When a drone's arm is unlocked, this piece alone joins it to the body and guides it as it swings sideways by 115 degrees. Take the joint's face as datum. A 4 mm pin sits in the body's half 6 mm behind it and another in the arm's half 11 mm ahead, both upright and 10.5 mm off the arm's axis. The body's half has a slot 7.1 mm wide and 10 mm deep from the face, centred 0.35 mm below the arm's axis; the arm's slot is centred on the axis, 7.7 mm wide and 17.8 mm deep, and holds a 0.5 mm wave washer too. At 115 degrees the outer edge of that slot's floor lands on this piece's flank, which stops the arm. A locking sleeve with a 31.25 mm bore slides over everything. Locked, the two faces are drawn together by the sleeve and must touch first. Unlocked, the arm hangs on with 2.5 N m of bending. It works outdoors, and 240 are needed a year.

The link must guide without ever holding the faces apart. So its hole for the body's pin is reamed to 4.02 mm, while the arm's pin runs in an eye 4.86 mm long and 4.06 mm wide. That gives the arm about 0.4 mm each way along its axis, and hardly any play across.

It is milled from 303 stainless steel, 7 mm thick, which leaves the wave washer 0.7 mm to press in. Its width sets the angle at which the arm stops: the edge of the slot's floor lies 6.8 mm beyond the arm's pin and 5.1 mm outside it, so at 115 degrees it is 6.8 x sin 65° - 5.1 x cos 65° = 4.0 mm from the line of the pins, half of 8 mm. At 8 mm wide its outer corners stay about 0.6 mm inside the sleeve's bore. The weakest section is beside the eye: 2.5 N m on (8 - 4.06) x 7² / 6 = 32 mm³ is 78 MPa, which 303 carries easily.

The arm's end is a full radius about the pin, so that the arm can swing round it. The other end is square, and is bonded in its slot.

CAD program (build123d, mm):

```python
"""Fold link. Pinned and bonded in the body's half. The arm's half swings on its round end, whose eye is long, so that the pin never keeps the faces apart;
a wave washer presses the cheek of the arm's slot against it, which clocks the arm and holds it folded.
x = 0 is the joint's face, with X out along the arm; y = 0 is the line of the pins, and z = 0 the link's underside."""

from collections import namedtuple
from build123d import *

PITCH = {2: 0.4, 2.5: 0.45, 3: 0.5, 4: 0.7, 5: 0.8}
PIN_D = 4
PIN_X = (-6, 11)
LINK_W, LINK_T, LINK_END, LINK_PLAY, LINK_FLOAT = 8, 7, -10, 0.06, 0.4
DOWN = (0, 0, -1)
Drilled = namedtuple("Drilled", "at along d depth tap sink ream", defaults=(0, 0, False))


def aim(at, way):
    """A place whose z axis points along way."""
    return Plane(at, z_dir=way).location


def outline(points, plane=Plane.XY):
    face = Face(Wire.make_polygon(points))
    return plane * (face if face.normal_at().Z > 0 else -face)


def about_z(*points):
    """Half a section, (radius, z), to revolve about Z."""
    return outline(points, Plane.XZ)


def drill(holes):
    """Takes the holes out of the part that is being built; a tapped hole's core runs on to its depth, and ends in the drill's point."""
    for h in holes:
        core = (h.d - PITCH[h.d] if h.tap else h.d) / 2
        points = [(0, 0), (h.sink / 2, 0), (h.d / 2, (h.sink - h.d) / 2)] if h.sink else [(0, 0), (h.d / 2, 0)]
        points += [(h.d / 2, h.tap), (core, h.tap)] if 0 < h.tap < h.depth else []
        points += [(h.d / 2 if h.tap >= h.depth else core, h.depth), (0, h.depth + 0.6 * core)]
        add(aim(h.at, h.along) * Solid.revolve(about_z(*points), 360, Axis.Z), mode=Mode.SUBTRACT)


LINK_HOLES = [Drilled((PIN_X[0], 0, LINK_T), DOWN, PIN_D + 0.02, LINK_T + 1, ream=True)]
LINK_EYE = (PIN_D + LINK_PLAY + 2 * LINK_FLOAT, PIN_D + LINK_PLAY)

with BuildPart() as part:
    with BuildSketch():
        with Locations((PIN_X[1], 0)):
            Circle(LINK_W / 2)
            Rectangle(PIN_X[1] - LINK_END - 0.1, LINK_W, align=(Align.MAX, Align.CENTER))
            SlotOverall(*LINK_EYE, mode=Mode.SUBTRACT)
    extrude(amount=LINK_T)
    drill(LINK_HOLES)

result = part.part
```
